The body of a robot's base or shoulder joint: it holds gear and motor, and joins the next link at its side. z runs along the joint's axis from the neck shoulder in front.

- Link in front: its neck runs from z = 0 to 13, and the part turns 0.5 mm behind it. The output flange in that neck has a 141.2 mm collar, which reaches into the barrel's mouth up to z = 21.5. A PTFE slide ring, 147.1 mm in bore and 1.9 mm wide, floats on a 147 mm nose.
- Reducer: 142 mm pilot, brim seated at z = 62, twelve M5 on a 132 mm circle, O-ring 120 × 1.5 under the brim.
- Shaft seal 38 × 4 at z = 55.5; bearing 42 × 7 at z = 62, sprung from in front.
- Stator 100 × 27 from z = 77.5, bonded in.
- Bearing plate at z = 119: 100 mm pilot, four M4 on a 109 mm circle at 35°, 150°, 215° and 325° from the side link, anticlockwise seen from behind.
- Side link: axis at z = 92.2, shoulder 84 mm out, spigot 134.9 × 13 mm with sixteen radial M5 and one 3 mm pin. A rubber band, 13 mm wide and 2 mm thick, covers the screws. Wires pass through.
- Cap 151 mm across, on a foam gasket 3.5 mm wide that it squeezes from 3 to 2 mm; the gasket's seat passes z = 151.5 on the axis and rises 16.5° toward the side link.
- 330 N m driving, 810 N m in a shock; splash-proof, light; 6,000 a year.

At 6,000 a year a die pays, and milling would start from an 11 kg block. A356 casts well and gains strength from T6 treatment.

The shape is a T. The barrel has a 4.5 mm wall and opens at both ends, so cores with 1.5° of draft pull out forward, backward and through the side port. A 7 mm bulkhead parts gear and motor; under the brim's seat it thickens to 20 mm for the screws' threads. Behind it a 4 mm sleeve holds the stator, tied to the wall by four ribs that also take the bearing plate's screws. A slot in the sleeve lets the motor's leads out.

Machining is kept to the seats of gear, seal, bearing, stator, bearing plate and cap, to the nose for the slide ring and to the side neck, with 1.5 mm of stock on the cast end faces. The M5 threads for the reducer are 14 mm deep, because aluminium needs the length.

The side neck has a 6 mm wall for countersunk screws and a slot for the pin. A 40 mm window leads wires from it into the barrel.

The part in CadQuery (millimetres):

```python
"""Large housing."""

from math import cos, pi, radians, sin, tan
import cadquery as cq

UPPER_ARM_OFFSET = 176.2  # from the base joint's axis to the upper arm's tube
PITCH = {4: 0.7, 5: 0.8}
SUNK_HEAD = 2.24  # ISO 10642: head over thread
SUNK_DEPTH = 0.3  # countersunk heads lie so far under a round face
LEAD_IN = 0.5
BAND_T = 2
SLIDE_RING_W = 2
SEAM_GAP = 0.5
BALL_W, SEAL_W, SEAL_SECTION, WEB = 7, 4, 4, 1.5  # shaft bearings, lip seals and the web between them
STAR_T = 1.5
PRELOAD_WAVE = 1
GEAR_SCREWS, OUTPUT_SCREWS = 12, 16  # the hat type reducer's own hole circles
SEAM_PIN_D = 3
SEAM_PIN_BACK = 3.5
SEAM_SLOT_W = 3.04
O_RING_CORD = 1.5
O_RING_DEPTH = 1.15
SEAT_RECESS_W = 14
PLATE_T, PLATE_PILOT, PLATE_SCREW_L, PLATE_SCREWS = 8, 2, 16, (35, 150, 215, 325)  # uneven, so that the plate fits one way only
CORE_DRAFT, STOCK = 1.5, 1.5  # castings: degrees on cores, millimetres on machined faces


class Large:
    """One size of joint: the given sizes, and the levels of its stack that follow from them."""

    r, mid, port, band, rim, slant = 75.5, 92.2, UPPER_ARM_OFFSET - 92.2, 13, 151.5, 16.5
    top, post_r = 183, 64.5
    bore_r, wall, screw, screws, gear_screw, plate_screw, window = 67.5, 4.5, 5, 16, 40, 4, 40
    flange, spline_w, gear_screw_r, gear_r = 19, 15, 66, 71
    roller_w, brim_t, bulkhead = 24.5, 3.5, 7
    stator_r, stack, end_turns, shaft_r = 50, 27, 7.5, 15
    seat_ring = 120

    neck_r = r - BAND_T
    front = band + SEAM_GAP
    spline_end = flange + spline_w
    roller_end = spline_end + roller_w
    seat = roller_end + brim_t
    back = seat + bulkhead
    web = back - BALL_W - PRELOAD_WAVE
    hub = web - WEB - SEAL_W
    ledge = seat + 3 * screw + 5
    stack_start = back + 1 + end_turns
    stack_end = stack_start + stack
    star = stack_end + end_turns + 1.5
    plate = star + STAR_T + 2 + PLATE_PILOT
    deck = plate + PLATE_T
    ball_r = shaft_r + 6
    hub_r = ball_r + 3
    sleeve_r, plate_r = stator_r + 4, post_r + 3.5


def polar(r, angle, z=0):
    return (r * cos(radians(angle)), r * sin(radians(angle)), z)


def spaced(count, first=0.0):
    """Angles of count even steps; first is in steps."""
    return [360 * (k + first) / count for k in range(count)]


def slanted(z, angle):
    """A plane through (0, 0, z) that rises toward +x."""
    return cq.Plane((0, 0, z), (cos(radians(angle)), 0, sin(radians(angle))), (-sin(radians(angle)), 0, cos(radians(angle))))


def side_port(j, port):
    """The seam at a housing's side port."""
    return cq.Plane((port, 0, j.mid), (0, 0, 1), (1, 0, 0))


def chamfered(*corners):
    """An outline through corners (r, z); a third number breaks that corner."""
    points = []
    for before, (r, z, *edge), after in zip(corners[-1:] + corners[:-1], corners, corners[1:] + corners[:1]):
        here = cq.Vector(r, z)
        ends = [here + (cq.Vector(*other[:2]) - here).normalized() * edge[0] for other in (before, after)] if edge else [here]
        points += [(p.x, p.y) for p in ends]
    return points


def turn(outline):
    """Revolves a half section (r, z) about Z."""
    return cq.Workplane("XZ").polyline(outline).close().revolve(360, (0, 0, 0), (0, 1, 0))


def barrel(r, z, height):
    """A cylinder whose seam lies away from the side port."""
    return cq.Workplane(cq.Plane((0, 0, z), (-1, 0, 0), (0, 0, 1))).circle(r).extrude(height)


def tap(body, plane, points, d, depth):
    """Cuts blind threaded holes, with their core holes, into a body."""
    pitch = PITCH[d]
    body = body.copyWorkplane(cq.Workplane(plane)).pushPoints(points).hole(d, depth)
    return body.copyWorkplane(cq.Workplane(plane)).pushPoints(points).hole(d - pitch, depth + 2 * pitch)


def neck_holes(j):
    """Countersunk holes round a neck, under its band."""
    d, depth, sink = j.screw + 0.2, j.neck_r - j.bore_r + 1, SUNK_HEAD * j.screw + 2 * SUNK_DEPTH
    start, inward = cq.Vector(0, 0, 0), cq.Vector(-1, 0, 0)
    hole = cq.Solid.makeCylinder(d / 2, depth, start, inward).fuse(cq.Solid.makeCone(sink / 2, 0, sink / 2, start, inward))
    # midway between the axial screws of the flange that the neck takes
    return (
        cq.Workplane(side_port(j, j.port + j.band / 2))
        .polarArray(j.neck_r, 180 / OUTPUT_SCREWS, 360, j.screws)
        .eachpoint(lambda place: hole.moved(place), True)
    )


SEAM_SLOT_DEPTH = SEAM_PIN_BACK + SEAM_PIN_D / 2 + 0.5


def make_pin_slot(j):
    """The slot in a neck's end that takes the spigot's pin: a seam closes in one position, with its screw holes in line."""
    return (
        cq.Workplane("XY", origin=(j.bore_r - 1, 0, j.band - SEAM_SLOT_DEPTH))
        .box(j.neck_r - j.bore_r + 2, SEAM_SLOT_W, SEAM_SLOT_DEPTH, centered=(False, True, False))
    )


def neck_bore_outline(j):
    """The machined bore of a neck, with its lead-in."""
    return [(0, -1), (j.bore_r, -1), (j.bore_r, j.band - LEAD_IN), (j.bore_r + LEAD_IN, j.band), (0, j.band)]


def make_neck_bore(j):
    return turn(neck_bore_outline(j)).union(make_pin_slot(j))


def rim_level(j, x):
    return j.rim + x * tan(radians(j.slant))


def port_blend(j):
    """The side port, which flows out of the barrel: a loft through rings from the barrel's face to the port's shoulder."""
    low, high = max(j.band + SLIDE_RING_W + 0.3, j.mid - j.r - 8), rim_level(j, j.r) - 0.3

    def point(around, t):
        c, s, r = cos(radians(around)), sin(radians(around)), j.r - 0.2
        start = cq.Vector(*polar(j.r - 0.4, 93 * s, (low + high) / 2 + (high - low) / 2 * c))
        corner = cq.Vector(j.r * abs(c) + 0.08 * j.r * s ** 8, (j.r + 0.3 * s ** 8) * s, j.mid + r * c)
        end = cq.Vector(j.port, r * s, j.mid + r * c)
        out = cq.Vector(*polar(1, 93 * s))
        along = corner - start - out * ((corner - start).dot(out) - 0.8)
        return (
            start * (1 - t) ** 3
            + (start + along * 0.6) * (3 * t * (1 - t) ** 2)
            + (end + (corner - end) * 0.6) * (3 * t * t * (1 - t))
            + end * t ** 3
        )

    def ring(points):
        return cq.Wire.assembleEdges([cq.Edge.makeSpline(points, periodic=True, parameters=list(range(len(points) + 1)))])

    def sides(wires, ruled=False):
        """The faces of a loft without its end caps, which have one edge only."""
        return [f for f in cq.Solid.makeLoft(wires, ruled).Faces() if len(f.Edges()) > 1]

    angles = spaced(24, 0.5)
    rings = [ring([point(a, k / 6) for a in angles]) for k in range(7)]
    root = ring([cq.Vector(-j.r / 4, j.r / 2 * sin(radians(a)), j.mid + j.r / 2 * cos(radians(a))) for a in angles])
    skin = [cq.Face.makeFromWires(root), *sides([root, rings[0]], True), *sides(rings), cq.Face.makeFromWires(rings[-1])]
    return cq.Solid.makeSolid(cq.Shell.makeShell(skin)).fix()


def lean(height):
    return height * tan(radians(CORE_DRAFT))


def gear_room(j):
    """The room for the gear, as cast."""
    mouth, floor, hub, middle = j.front - STOCK, j.seat - STOCK, j.hub - STOCK, j.back - BALL_W
    return turn(chamfered(
        (0, mouth), (j.gear_r - 1, mouth), (j.gear_r - 1 - lean(floor - mouth), floor, 1.5), (j.hub_r + 2, floor, 1.5), (j.hub_r + 1, hub),
        (j.shaft_r + 2, hub), (j.shaft_r + 1.5, middle), (0, middle)))


def motor_room(j):
    """The room for motor and board, as cast: a sleeve for the stator, tied to the wall by four ribs."""
    mouth, crest, floor, middle = rim_level(j, j.r) + 2 * STOCK, j.plate + STOCK, j.back + STOCK, j.back - BALL_W
    wall_r, core_r = j.r - j.wall, j.stator_r - 2.5
    room = turn(chamfered(
        (0, middle), (j.shaft_r + 1.5, middle), (j.shaft_r + 4, floor),
        (core_r - lean(crest - floor), floor, 1.5), (core_r, crest), (j.sleeve_r, crest),
        (j.sleeve_r + lean(crest - j.ledge), j.ledge, 1.5), (wall_r - lean(mouth - j.ledge), j.ledge, 1.5), (wall_r, mouth), (0, mouth)))
    length, width, height = j.r - j.stator_r, 2 * j.plate_screw + 1, crest - j.ledge + 1
    rib = (
        cq.Workplane("XY", origin=(j.stator_r + 1 + length / 2, 0, crest))
        .rect(length, width)
        .workplane(offset=-height)
        .rect(length + 2 * lean(height), width + 2 * lean(height))
        .loft()
    )
    for a in PLATE_SCREWS:
        room = room.cut(rib.rotate((0, 0, 0), (0, 0, 1), a))
    return room


def port_room(j):
    """The side port's hollow as cast, with the window that takes the wires into the barrel."""
    mouth = j.port + j.band + STOCK
    low, high = min(j.mid - 10, j.stack_end - 4), j.mid + j.bore_r - 5
    depth = mouth - 0.65 * j.r
    room = (
        cq.Workplane(side_port(j, mouth))
        .circle(j.bore_r - 1)
        .workplane(offset=-depth)
        .circle(j.bore_r - 1 - lean(depth))
        .loft()
        .cut(barrel(j.r - 0.5, 0, j.top))
    )
    depth = j.wall + 7.5
    outer = cq.Sketch().rect(high - low, j.window).vertices().fillet(10)
    inner = cq.Sketch().rect(high - low - 2 * lean(depth), j.window - 2 * lean(depth)).vertices().fillet(10 - lean(depth))
    window = (
        cq.Workplane(cq.Plane((j.r + 1, 0, (low + high) / 2), (0, 0, 1), (1, 0, 0)))
        .placeSketch(outer, inner.moved(cq.Location(cq.Vector(0, 0, -depth))))
        .loft()
    )
    return room.union(window)


def ring_wall_r(bore):
    """An O-ring of this bore lies against the outer wall of its groove."""
    return bore / 2 + O_RING_CORD


def gear_seat_outline(j):
    """What is machined from the front: the gear's pilot and seat, the recess for the O-ring under its brim, the hub, and the seal's bore."""
    wall_r, floor = ring_wall_r(j.seat_ring), j.seat + O_RING_DEPTH
    recess = [(wall_r, j.seat), (wall_r, floor), (wall_r - SEAT_RECESS_W, floor), (wall_r - SEAT_RECESS_W, j.seat)]
    seal_r = j.shaft_r + SEAL_SECTION
    return [(0, j.front), (j.gear_r + LEAD_IN, j.front), (j.gear_r, j.front + LEAD_IN), (j.gear_r, j.seat), *recess, (j.hub_r, j.seat), (j.hub_r, j.hub),
            (seal_r + LEAD_IN, j.hub), (seal_r, j.hub + LEAD_IN), (seal_r, j.hub + SEAL_W), (0, j.hub + SEAL_W)]


def motor_seat_outline(j):
    """What is machined from the back: the bearing's seat, the stator's seat and the face for the bearing plate."""
    return [(0, j.hub), (j.shaft_r + 3, j.hub), (j.shaft_r + 3, j.web),
            (j.ball_r, j.web), (j.ball_r, j.back - LEAD_IN), (j.ball_r + LEAD_IN, j.back),
            (j.stator_r - 1.5, j.back), (j.stator_r - 1.5, j.stack_start), (j.stator_r, j.stack_start),
            (j.stator_r, j.plate - LEAD_IN), (j.stator_r + LEAD_IN, j.plate),
            (j.plate_r + 0.7, j.plate), (j.plate_r + 0.7, j.deck), (0, j.deck)]


LEAD_SLOT = 14  # the motor's leads leave the sleeve here


def make_housing(j):
    """T-shaped casting, which the foundry heat treats to T6: the barrel holds gear and motor, the side port takes the next flange or tube end."""
    seam = side_port(j, j.port)
    housing = (
        barrel(j.r, j.band + SLIDE_RING_W, j.top)
        .union(cq.Workplane("XY", origin=(0, 0, j.front)).circle(j.neck_r).extrude(SLIDE_RING_W))
        .cut(cq.Workplane(slanted(j.rim, j.slant)).rect(6 * j.r, 6 * j.r).extrude(j.top))
        .union(port_blend(j))
        .union(cq.Workplane(seam).circle(j.neck_r).extrude(j.band))
    )
    for room in (gear_room(j), motor_room(j), port_room(j)):
        housing = housing.cut(room)
    housing = (
        housing
        .cut(make_neck_bore(j).val().moved(cq.Location(seam)))
        .cut(turn(gear_seat_outline(j)))
        .cut(turn(motor_seat_outline(j)))
        .cut(
            cq.Workplane("XY", origin=(j.stator_r - 2, 0, j.stack_end))
            .slot2D(10 + LEAD_SLOT, LEAD_SLOT)
            .extrude(j.deck - j.stack_end)
        )
    )

    gear_thread = j.gear_screw - (j.seat - j.spline_end - 0.5) + 1.5
    gear_face = cq.Plane((0, 0, j.seat), (1, 0, 0), (0, 0, -1))
    housing = tap(housing, gear_face, [polar(j.gear_screw_r, a) for a in spaced(GEAR_SCREWS, 0.5)], j.screw, gear_thread)
    plate_face = cq.Plane((0, 0, j.plate), (1, 0, 0), (0, 0, 1))
    housing = tap(housing, plate_face, [polar(j.sleeve_r + 0.5, a) for a in PLATE_SCREWS], j.plate_screw, PLATE_SCREW_L - PLATE_T + 1.5)
    return housing.cut(neck_holes(j))


result = make_housing(Large)
```
